Fingers turn this ring on a camera lens to choose one of seven stops, 7 degrees apart, anticlockwise from f/1.9 seen from the front, with under 5 N at the rim and up to 1.5 N·m at the ends; the lens works from -20 to 50 °C and sells 60,000 a year. Heights are from the camera's flange, and angles run anticlockwise seen from the front: the ring runs on an aluminium journal of 27.5 mm radius between a band at 9.95 mm, with the index at 270 degrees, and a steel cam ring (28.9 mm radius, 2.2 to 2.8 mm, but free to sink 0.1 mm), which it must turn by a slot 3 mm wide, at 235 degrees when set to f/1.9, open outwards from 27.4 mm radius. The mount plate has 28.9 mm radius up to 1.6 mm, the journal is cut away from 197 to 316 degrees between 3 and 6 mm, which can limit the travel, and a 1.5 mm ball at 8 mm and 150 degrees presses outwards with about 3 N; the outside may reach 34 mm radius.

Grip grooves, click notches, end stops and a driver all in one ring point to injection moulding, in black polycarbonate.

The bore has 27.6 mm radius at its tightest. Cooling by 40 °C takes 0.09 mm off the 0.2 mm of diametral play, so it still turns.

The 71 grooves and seven notches run out through the front face, so they draw along the axis with 1 degree of draft. The notches have 120 degrees: 3 N x tan 30° gives 1.7 N before friction, and grease keeps the rest small.

An inner ledge 76 degrees long moves in the 119 degree gap of the journal. That gives 42 degrees of travel and half a degree over at each end. At 1.5 N·m it bears on about 1.2 x 1.9 mm, or 25 MPa.

A dog 2.9 mm wide drops into the cam's slot. The rear skirt surrounds the mount plate and stops 0.35 mm short of the camera. Pushed back, the ring sinks 0.1 mm onto the cam ring and the cam ring sinks 0.1 mm with it, which leaves 0.15 mm at worst. A skirt 0.2 mm longer would come 0.05 mm past the flange and rub on the camera.

All seven stops are marked, as with a mark at f/1.9 alone the other six could not be read. Theirs are single strokes at steps of 7 degrees clockwise from f/1.9 seen from the front, where the grooves leave the rim bare; f/1.9 has a cross stroke too. That is about 0.23 mm deep and would not draw, so all the marks are engraved after moulding. The strokes are 3.7 mm apart, which leaves room behind them for the numbers 1.9, 2.8, 4, 5.6, 8, 11 and 16, 2 mm high. These are pad-printed in white, with an ink made for polycarbonate, since the wrong solvent can crack it.

The part in FreeCAD (millimetres):

```python
"""Aperture ring. Drawn with its f/1.9 mark at the index, on the -Y side; z = 0 is its rear face, 0.35 above the camera's flange. Its ledge stops on the two feet of the body that bound the gap in the journal, and its dog turns the cam."""

from math import cos, radians, sin, tan
import FreeCAD as App
import Part
from FreeCAD import Vector

INDEX_AT = -90
PLAY = 0.05
DRAFT = 1
EDGE = 0.2
LEAD_IN = 0.3
PLATE_R = 28.9
TICK_W = 0.4
TICK_L = 1.7
TICK_H = 0.3
JOURNAL_R = 27.6
FEET_AT = (74, 191, 322)
FOOT_ARC = 12
FOOT_R = 26.1
APERTURE_Z, APERTURE_L, APERTURE_R, APERTURE_REAR_R, SHOULDER_W, SHOULDER_H = 0.35, 9.5, 30.6, 30.4, 1.1, 0.5  # pushed back, the ring sinks 0.2
GROOVES, GROOVE_STEP, GROOVE_AT, GROOVE_R, GROOVE_D, GROOVE_L = 71, 4.2, 14, 30.55, 1, 4.9  # the first is measured from the f/1.9 mark
MARK_H, MARK_L, MARK_AT = 8.4, 1.4, 1.1
CLICKS = 7
CLICK_STEP = 7
OVERRUN = 0.5
CLICK_AT = 150
NOTCH_H = 0.35
NOTCH_ANGLE = 120
CAM_Z = 2.2
CAM_T = 0.6
DOG_AT = 235
DOG_W = 3
DOG_R = 27.4
PARTING_Z = APERTURE_Z + APERTURE_L - GROOVE_L
FEET = [(foot - FOOT_ARC / 2, foot + FOOT_ARC / 2) for foot in FEET_AT]
OPEN_MARK = [(APERTURE_R, 0, MARK_H + (TICK_L - TICK_W) / 2, TICK_W, TICK_L, 90), (APERTURE_R, MARK_AT, MARK_H, TICK_W, MARK_L, 0)]
ORIGIN, AXIS = Vector(0, 0, 0), Vector(0, 0, 1)


def turned(*corners):
    """Revolves a half section of (radius, height) corners; a third size chamfers that corner."""
    points = []
    for i, (radius, height, *size) in enumerate(corners):
        corner = Vector(radius, 0, height)
        if not size:
            points.append(corner)
            continue
        for other in (corners[i - 1], corners[(i + 1) % len(corners)]):
            side = Vector(other[0], 0, other[1]) - corner
            points.append(corner + side * (size[0] / side.Length))
    return Part.Face(Part.makePolygon(points + points[:1])).revolve(ORIGIN, AXIS, 360)


def sector(radius, start, end, z, height):
    """A drafted wedge from the axis, to part a turned ring."""
    corners = [Vector(radius * cos(radians(angle)), radius * sin(radians(angle)), z) for angle in (start, end)]
    apex = Vector(0, 0, z)
    middle = radians((start + end) / 2)
    # sliding along its bisector drafts both sides of the wedge
    slide = abs(height) * tan(radians(DRAFT)) / sin(radians((end - start) / 2))
    face = Part.Face(Part.makePolygon([apex, *corners, apex]))
    return face.extrude(Vector(slide * cos(middle), slide * sin(middle), height))


def engrave(radius, angle, z, width, length, rotation):
    """A V stroke 0.4 wide with round ends, cut inwards into the rim from the -Y side."""
    lift = 0.1
    depth = TICK_H + lift
    wide = width / 2 + lift * tan(radians(30))
    narrow = wide - depth * tan(radians(30))
    reach = (length - width) / 2
    inwards = Vector(0, 1, 0)

    def section(*corners):
        points = [Vector(x, y, -reach) for x, y in corners]
        return Part.Face(Part.makePolygon(points + points[:1]))

    middle = section((-wide, 0), (wide, 0), (narrow, depth), (-narrow, depth)).extrude(Vector(0, 0, 2 * reach))
    end = section((0, 0), (wide, 0), (narrow, depth), (0, depth)).revolve(Vector(0, 0, -reach), inwards, 180)
    stroke = middle.multiFuse([end, end.rotated(ORIGIN, inwards, 180)]).removeSplitter()
    return stroke.rotated(ORIGIN, inwards, 90 - rotation).translated(
        Vector(radius * sin(radians(angle)), -radius * cos(radians(angle)) - lift, z)
    )


parting, seat, recess = PARTING_Z - APERTURE_Z, CAM_Z + CAM_T + 2 * PLAY - APERTURE_Z, PLATE_R + EDGE
lean = GROOVE_L * tan(radians(DRAFT))

# the seam of the rear half falls under the ledge, that of the front half in a click notch
rear = turned(
    (recess + PLAY, 0), (APERTURE_REAR_R, 0, EDGE), (APERTURE_R, parting),
    (JOURNAL_R + EDGE, parting), (JOURNAL_R + EDGE + PLAY, seat), (recess, seat),
).rotated(ORIGIN, AXIS, INDEX_AT)
front = turned(
    (APERTURE_R, parting), (APERTURE_R - lean, APERTURE_L - SHOULDER_H),
    (APERTURE_R - SHOULDER_W, APERTURE_L), (JOURNAL_R + lean, APERTURE_L, LEAD_IN), (JOURNAL_R, parting),
).rotated(ORIGIN, AXIS, CLICK_AT - 4 * CLICK_STEP)
ring = rear.fuse(front)

# ledge
ledge_lean = (parting - seat) * tan(radians(DRAFT))
ledge = turned(
    (FOOT_R + EDGE + ledge_lean, seat), (recess - ledge_lean, seat), (recess, parting), (FOOT_R + EDGE, parting)
).common(
    sector(2 * recess, FEET[1][1] + OVERRUN, FEET[2][0] - OVERRUN - (CLICKS - 1) * CLICK_STEP, parting, seat - parting)
)
ring = ring.fuse(ledge)

# dog
dog_h = CAM_T + 2 * EDGE
dog = Part.makeBox(
    recess - DOG_R, DOG_W - 2 * PLAY, dog_h, Vector(DOG_R + EDGE, PLAY - DOG_W / 2, seat - dog_h)
).rotated(ORIGIN, AXIS, DOG_AT)
ring = ring.fuse(dog).removeSplitter()

# grip grooves
groove = Part.makeCone((GROOVE_D - lean) / 2, (GROOVE_D + lean) / 2, GROOVE_L, Vector(GROOVE_R, 0, APERTURE_L - GROOVE_L))
ring = ring.cut([groove.rotated(ORIGIN, AXIS, INDEX_AT + GROOVE_AT + k * GROOVE_STEP) for k in range(GROOVES)])

# click notches
half = 2 * NOTCH_H * tan(radians(NOTCH_ANGLE / 2))
corners = [
    Vector(JOURNAL_R + lean + x, y, APERTURE_L)
    for x, y in ((NOTCH_H, 0), (-NOTCH_H, half), (-NOTCH_H, -half), (NOTCH_H, 0))
]
notch = Part.Face(Part.makePolygon(corners)).extrude(Vector(-lean / sin(radians(NOTCH_ANGLE / 2)), 0, -GROOVE_L))
for k in range(CLICKS):
    ring = ring.cut(notch.rotated(ORIGIN, AXIS, CLICK_AT - k * CLICK_STEP))

for mark in OPEN_MARK:
    ring = ring.cut(engrave(*mark))

# strokes of the other stops, engraved after moulding like the f/1.9 mark; the f-numbers are printed behind them
for k in range(1, CLICKS):
    ring = ring.cut(engrave(*OPEN_MARK[0]).rotated(ORIGIN, AXIS, -k * CLICK_STEP))

result = ring.removeSplitter()
Part.show(result)
```
